- This cover closes the underside of a micro servo and takes the heads of the screws that clamp its case.
- Datum: output axis, x = 0; z = 0 at the joint with the middle case, z counted toward the base. The joint is 22.6 × 12 mm, from x = −16.6 to 6.
- Control board: from x = −15.4 to 4.8 and y = −4.8 to 4.8, its corners cut off by 2.4 mm at the motor and 1.9 mm at the lead; underside at z = 3.6. The motor carries it, but it needs backing if pushed. The motor, 8 mm along x and 10 mm along y, is centred on x = −11.6, y = 0 and enters to z = 2.8; its tail behind the board reaches z = 4.2.
- Four 1 mm screws at x = −15.45 and 4.85, y = ±4.85. Heads are 1.8 mm across and 0.6 mm high, bear at z = 4.6 and may not stand out of the base.
- Lead: a flat ribbon of three 1.1 mm cores leaves at x = 6, y = 0, right at the joint. A pull on it must not reach the solder.
- The middle case's tongues enter 0.8 mm, along the inside of the long walls.
- Room for the base: down to z = 6.9.
- Moulds hold 0.1 mm; 200,000 a year.

The motor's tail at z = 4.2 sets the depth. A floor from z = 4.5 to 5.3 clears it by 0.3 mm. The cover is a drafted tray in PA6-GF30 with 0.8 mm walls, moulded with its parting line at the rim.

Each corner of the base is stepped 0.7 mm deep, so the 0.6 mm screw heads stay 0.1 mm inside. Such a step would leave only 0.1 mm of floor where it reaches under the room. A ledge 0.6 mm high in each corner makes that up to 0.7 mm. The same ledges lie 0.3 mm under the board: they back it up if it is pushed, but never lift it off the motor.

The lead's notch is 3.5 mm wide for a 3.3 mm ribbon, and 0.9 mm deep for a thickness of 1.1 mm. Closing the case pinches the ribbon, which takes the pull.

The part in CadQuery (millimetres):

```python
"""Bottom cover. Its origin is on the output axis in its rim, with Z toward the base."""

import math
import cadquery as cq

CASE_LENGTH = 22.6
CASE_WIDTH = 12
CASE_CORNER = 0.5
CASE_EDGE = 0.3
LOWER_SEAM = 5.3
UPPER_SEAM = 15.4
STEP_SIZE = 2.4
STEP_DEPTH = 0.7
DRAFT = 0.5
WALL = 0.8
DECK = 0.9
POST_CHAMFER = 2.3
INSIDE_R = 0.3
LEAD_END = CASE_WIDTH / 2
FAR_END = LEAD_END - CASE_LENGTH
CASE_MIDDLE = (LEAD_END + FAR_END) / 2
ROOM_HALF = CASE_WIDTH / 2 - WALL
DECK_UNDER = UPPER_SEAM - DECK
LEDGE_R = 2.3
CASE_SCREW_INSET = 1.15
CASE_SCREW_CLEAR = 1.15
SCREW_POINTS = [(x, side * (CASE_WIDTH / 2 - CASE_SCREW_INSET)) for x in (FAR_END + CASE_SCREW_INSET, LEAD_END - CASE_SCREW_INSET) for side in (-1, 1)]
STAGES = ((0.2, 9, 47, 0.9), (0.3, 9, 31, 1.1), (0.4, 7, 23, 1.8), (0.4, 7, 23, 4))
CENTRES = [module * (pinion + wheel) / 2 for module, pinion, wheel, _ in STAGES]
PIN_X = -CENTRES[3]
MOTOR_X = PIN_X - CENTRES[0]
MOTOR_LENGTH = 12
BOARD_THICK = 0.8
BOARD_PLAY = 0.3  # the motor carries it, and the ledges only back it up
BOARD_TOP = DECK_UNDER - MOTOR_LENGTH
BOARD_Z = BOARD_TOP - BOARD_THICK
NOTCH = (3.5, 0.9)  # wide, deep: it pinches the ribbon, and takes a pull off the solder


def rounded_rect(length, width, radius):
    return cq.Sketch().rect(length, width).vertices().fillet(radius)


def room_outline():
    """The inside of all three case parts: round at the motor, with a screw post left in each corner."""
    back, front = FAR_END + WALL, LEAD_END - WALL
    corner = math.sqrt(ROOM_HALF**2 - (MOTOR_X - back) ** 2)
    arc_x, arc_y = MOTOR_X - 0.6 * ROOM_HALF, 0.8 * ROOM_HALF
    return (
        cq.Workplane("XY")
        .moveTo(MOTOR_X, -ROOM_HALF)
        .lineTo(front - POST_CHAMFER, -ROOM_HALF)
        .lineTo(front, POST_CHAMFER - ROOM_HALF)
        .lineTo(front, ROOM_HALF - POST_CHAMFER)
        .lineTo(front - POST_CHAMFER, ROOM_HALF)
        .lineTo(MOTOR_X, ROOM_HALF)
        .threePointArc((arc_x, arc_y), (back, corner))
        .lineTo(back, -corner)
        .threePointArc((arc_x, -arc_y), (MOTOR_X, -ROOM_HALF))
        .close()
        .val()
    )


def room(depth):
    """A cover's inside, drafted, and rounded in its corners and at its floor."""
    outline = room_outline()
    corners = [corner for corner in outline.Vertices() if abs(corner.X - MOTOR_X) > WALL]
    return (
        cq.Workplane("XY")
        .newObject([outline.fillet2D(2 * INSIDE_R, corners)])
        .toPending()
        .extrude(depth, taper=DRAFT)
        .faces(">Z")
        .edges()
        .fillet(INSIDE_R)
    )


cover = (
    cq.Workplane("XY", origin=(CASE_MIDDLE, 0, 0))
    .placeSketch(rounded_rect(CASE_LENGTH, CASE_WIDTH, CASE_CORNER))
    .extrude(LOWER_SEAM, taper=DRAFT)
    .faces(">Z")
    .edges()
    .fillet(CASE_EDGE)
)

# Corner steps for the screw heads
steps = (
    cq.Workplane("XY", origin=(CASE_MIDDLE, 0, LOWER_SEAM - STEP_DEPTH))
    .rarray(CASE_LENGTH, CASE_WIDTH, 2, 2)
    .placeSketch(rounded_rect(2 * STEP_SIZE, 2 * STEP_SIZE, STEP_SIZE / 2))
    .extrude(STEP_DEPTH)
)
cover = cover.cut(steps)

# Room, with a ledge for the board in each corner
cover = cover.cut(room(LOWER_SEAM - WALL))
ledges = (
    cq.Workplane("XY", origin=(0, 0, LOWER_SEAM - BOARD_Z + BOARD_PLAY))
    .pushPoints(SCREW_POINTS)
    .circle(LEDGE_R)
    .extrude(BOARD_Z - BOARD_PLAY - WALL)
    .intersect(
        cq.Workplane("XY", origin=(CASE_MIDDLE, 0, 0))
        .box(CASE_LENGTH - WALL, CASE_WIDTH - WALL, LOWER_SEAM, centered=(True, True, False))
    )
)
cover = cover.union(ledges)

# Notch for the lead, and the screw holes
notch = (
    cq.Workplane("YZ", origin=(LEAD_END, 0, 0))
    .placeSketch(rounded_rect(NOTCH[0], 2 * NOTCH[1], CASE_EDGE))
    .extrude(-2 * WALL)
)
holes = cq.Workplane("XY").pushPoints(SCREW_POINTS).circle(CASE_SCREW_CLEAR / 2).extrude(LOWER_SEAM)
cover = cover.cut(notch).cut(holes)

result = cover
```
